The lower half of a pool robot's only dry space holds two gearmotors and a board. Datum: pool floor, robot's middle; x right, y forward, z up, in mm.
- Gearmotors: 37 diameter about y −102, z 68, from x ±3 to ±80. Their brackets screw down at x ±71, y −74/−61, z 45. Stall torque 2.4 N m each.
- Output shafts: on y −109, z 68, each in a 608 bearing from x ±97 outward, then an 8 × 22 × 7 lip seal.
- Board: screws at x ±56, y −113/−59, underside z 42.
- Cover: on z 97.5, with a 165 × 3 O-ring. Its rim, 190.4 × 70.9 about y −86.5, reaches 5 inside. Screws: x 0/±43/±86 at y −132.4/−40.5, and x ±105.7 at y −86.5.
- Chassis screws: x ±82, y −110/−78, z 21. Its rear wall stands at y −124.5 up to z 46, then slopes away.
- IP68 in 3 m of pool water.
- 40,000 a year.

Staying dry at 3 m governs this part. PC-ABS is tough, and injection moulding forms the box with all its posts. The walls are 3.2 mm. On the floor, 0.03 MPa gives about 0.7 × 0.03 × (78/3.2)² = 12.5 MPa.

The O-ring lies in a closed groove, 2.25 mm deep and 4.1 mm wide, which squeezes the 3 mm cord by a quarter. A flange 4.4 mm thick carries the groove, with posts for the twelve cover screws just outside it, so no screw hole leads into the dry space.

A boss at each end holds bearing and seal in one bore. Moulded draft would let the seal leak, so extra material is left there and bored to 21.97 mm, a light press fit for both. The same cut keeps them in line. An inner shoulder at x ±97 stops the bearing.

Posts inside set board and brackets at their heights, and four feet stand on the chassis. The walls lean 1.5° for the mould.

The model, in CadQuery:

```python
"""Motor housing."""

import math
import cadquery as cq

SIDES = (-1, 1)
DRAFT = 1.0
RIB_DRAFT, PIN_DRAFT = 0.6, 0.55
WHEEL_R = 62
TRACK_BAND = 3.5
TREAD_HEIGHT = 2.5
WHEEL_GROOVES = 48
RUN_TEETH = 35
PITCH_R = WHEEL_R + TRACK_BAND / 2  # the band bends about its middle, so its teeth are spaced there
TOOTH_PITCH = 2 * math.pi * PITCH_R / WHEEL_GROOVES
WHEEL_Y = RUN_TEETH * TOOTH_PITCH / 2
AXLE_Z = WHEEL_R + TRACK_BAND + TREAD_HEIGHT
MODULE = 2
RING_TEETH = 54
PINION_TEETH = 17
CENTRES = MODULE * (RING_TEETH - PINION_TEETH) / 2
DRIVE_Y = CENTRES - WHEEL_Y
SEAT_Z = 21  # top of the chassis's screw cups, on which the feet stand
BLOCK_X, BLOCK_BACK, BLOCK_FRONT, BLOCK_FLOOR, BLOCK_TOP, BLOCK_WALL = 98.7, -125.4, -47.5, 33, 97.5, 3.2
BLOCK_FEET = [(s * 82, y) for s in SIDES for y in (-110, -78)]
BLOCK_SCREW_PITCH, BLOCK_SCREW_OUT = 43, 7  # five screws on each long side and one at each end keep the cover flat on its O-ring
BLOCK_SCREWS = [(k * BLOCK_SCREW_PITCH, y) for y in (BLOCK_BACK - BLOCK_SCREW_OUT, BLOCK_FRONT + BLOCK_SCREW_OUT) for k in range(-2, 3)]
BLOCK_SCREWS += [(s * (BLOCK_X + BLOCK_SCREW_OUT), (BLOCK_BACK + BLOCK_FRONT) / 2) for s in SIDES]
BLOCK_R = 10.5
GLAND_DEPTH = 2.25
GLAND_WIDTH = 4.1
GLAND_LAND = 1.6
BEARING_D = 22
BEARING_W = 7
BEARING_X = 97
SEAT_D, SEAT_END = BEARING_D - 0.03, BEARING_X + 2 * BEARING_W + 1.5  # bored after moulding
BRACKET_Z = 45
BRACKET_SCREWS = [(71, -74), (71, -61)]
BOARD_Y = -86
BOARD_Z = 42
BOARD_HOLES = [(s * 56, e * 27) for s in SIDES for e in SIDES]
BIG_PILOT = 3.1
BIG_BOSS = 8.4
SMALL_PILOT = 2.3
SMALL_BOSS = 6.4


def tan(degrees):
    return math.tan(math.radians(degrees))


def posts(d, z0, z1, points, draft):
    """Round bosses or holes of diameter d at z0; they narrow by draft toward z1."""
    high = abs(z1 - z0)
    cone = cq.Solid.makeCone(d / 2, d / 2 - high * tan(draft), high, cq.Vector(0, 0, 0), cq.Vector(0, 0, z1 - z0))
    return cq.Workplane("XY", origin=(0, 0, z0)).pushPoints(points).eachpoint(lambda loc: cone.moved(loc), True)


def pilots(d, mouth, end, points):
    """The cored holes in which screws form their thread."""
    return posts(d, mouth, end, points, PIN_DRAFT)


def block_plan(z0, z1, inset=0, draft=0):
    plan = (
        cq.Sketch()
        .rect(2 * (BLOCK_X - inset), BLOCK_FRONT - BLOCK_BACK - 2 * inset)
        .vertices()
        .fillet(BLOCK_R - inset)
    )
    return (
        cq.Workplane("XY", origin=(0, (BLOCK_BACK + BLOCK_FRONT) / 2, z0))
        .placeSketch(plan)
        .extrude(z1 - z0, taper=draft)
    )


def block_flange(z0, z1):
    ears = (
        cq.Workplane("XY", origin=(0, 0, z0))
        .pushPoints(BLOCK_SCREWS)
        .rect(BIG_BOSS + 1, BIG_BOSS + 1)
        .extrude(z1 - z0)
        .edges("|Z")
        .fillet(2.5)
    )
    return block_plan(z0, z1, -4).union(ears)


def shaft_boss(s):
    high = SEAT_END - 92
    r = (BEARING_D + 6.4) / 2
    return cq.Solid.makeCone(r, r - high * tan(DRAFT), high, cq.Vector(s * 92, DRIVE_Y, AXLE_Z), cq.Vector(s, 0, 0))


def shaft_bore(s):
    """The seat of bearing and seal."""
    r, mouth = SEAT_D / 2, SEAT_END - 1
    bore = [(0, 90), (9, 90), (9, BEARING_X), (r, BEARING_X), (r, mouth), (r + 0.5, SEAT_END), (0, SEAT_END)]
    return (
        cq.Workplane("XY", origin=(0, DRIVE_Y, AXLE_Z))
        .polyline([(s * x, r) for r, x in bore])
        .close()
        .revolve(360, (0, 0, 0), (1, 0, 0))
    )


def housing_room(inset=BLOCK_WALL):
    return block_plan(BLOCK_TOP, BLOCK_FLOOR + inset, inset, 1.5)


board_bosses = [(x, BOARD_Y + y) for x, y in BOARD_HOLES]
bracket_bosses = [(s * x, y) for s in SIDES for x, y in BRACKET_SCREWS]
floor_bosses = [(board_bosses, BOARD_Z), (bracket_bosses, BRACKET_Z)]

floor, gland = BLOCK_FLOOR + BLOCK_WALL, BLOCK_TOP - GLAND_DEPTH

housing = (
    block_plan(BLOCK_TOP, BLOCK_FLOOR, draft=1.5)
    .union(block_flange(BLOCK_TOP - 4.4, BLOCK_TOP))
    .union(posts(BIG_BOSS, BLOCK_TOP - 2, BLOCK_TOP - 11, BLOCK_SCREWS, RIB_DRAFT))
)
for s in SIDES:
    housing = housing.union(shaft_boss(s))
housing = housing.union(posts(BIG_BOSS, BLOCK_FLOOR, SEAT_Z, BLOCK_FEET, RIB_DRAFT))
for points, z in floor_bosses:
    if z - 11 < BLOCK_FLOOR:
        housing = housing.union(posts(SMALL_BOSS, BLOCK_FLOOR, z - 11, points, RIB_DRAFT))

housing = housing.cut(housing_room())
for s in SIDES:
    housing = housing.cut(shaft_bore(s))

# the O-ring's groove
groove = block_plan(gland, BLOCK_TOP, GLAND_LAND - GLAND_WIDTH).cut(block_plan(gland, BLOCK_TOP, GLAND_LAND))
housing = housing.cut(groove)

for points, z in floor_bosses:
    housing = housing.union(posts(SMALL_BOSS, floor, z, points, RIB_DRAFT))
    housing = housing.cut(pilots(SMALL_PILOT, z, z - 8.8, points))
housing = housing.cut(pilots(BIG_PILOT, BLOCK_TOP, BLOCK_TOP - 11, BLOCK_SCREWS))
housing = housing.cut(pilots(BIG_PILOT, SEAT_Z, BLOCK_FLOOR + 0.5, BLOCK_FEET))

result = housing
```
